A pair of these holds the foot of a crane's hydraulic ram in front of its mast. The ram's eye is 30 mm wide and swings on an M16 bolt whose centre lies 53 mm in front of the flat steel face of the mast, a 70 mm wide tube; the ram's broad base begins 28 mm above that centre. The ram can push with 98.6 kN, shared by the two, down along the mast and leaning 5 to 14° towards it. Yearly need: 4,000.

Each lug takes 49.3 kN. Laser-cut S355 plate, 10 mm thick, puts 49.3 kN / (10 x 16) = 308 MPa on the bolt hole. With 8 mm it would be 385, past the 355 MPa yield.

The thrust acts 53 mm in front of the weld and tries to turn the lug downwards, so the foot must be long. Upwards there is little room under the ram's base, so the foot runs 16 mm above the bolt and 88 mm below it. Over those 104 mm the bending is at most 49.3 kN x 53 mm / 18,000 mm³ = 145 MPa.

Round the 17 mm hole the ear has a radius of 21 mm. That leaves 12.5 mm of steel and stays 7 mm clear of the ram's base. Straight flanks run from the ear to the ends of the foot, tangent to the round, so there is no notch.

CAD program (FreeCAD, mm):

```python
"""Mast lug. The origin is the bolt's centre, on one face of the plate; x points up the mast and y towards it.

RAM_FOOT and MAST_LUG_BASE count up from the mast's lower end, RAM_OFFSET forward from its middle line.
"""

import FreeCAD as App
import Part
from FreeCAD import Vector
from math import acos, atan2, cos, degrees, hypot, radians, sin

MAST_TUBE = (70, 70, 5)
LUG_T = 10
M16_HOLE = 17
RAM_FOOT = 306
RAM_OFFSET = 88
MAST_LUG_BASE = (218, 322)
LUG_R = 21


def polar(r, angle):
    return Vector(r * cos(radians(angle)), r * sin(radians(angle)), 0)


left = MAST_LUG_BASE[0] - RAM_FOOT
right = MAST_LUG_BASE[1] - RAM_FOOT
rise = RAM_OFFSET - MAST_TUBE[0] / 2
hole_d = M16_HOLE
thickness = LUG_T

reach = lambda x, side: degrees(atan2(rise, x)) + side * degrees(acos(LUG_R / hypot(x, rise)))
start = polar(LUG_R, reach(right, -1))
end = polar(LUG_R, reach(left, 1))
sides = Part.makePolygon([start, Vector(right, rise, 0), Vector(left, rise, 0), end])
arc = Part.Arc(end, Vector(0, -LUG_R, 0), start).toShape()
outline = Part.Wire(sides.Edges + [arc])
ear = Part.Face(outline).extrude(Vector(0, 0, thickness))
ear = ear.cut(Part.makeCylinder(hole_d / 2, thickness))

result = ear
Part.show(result)
```
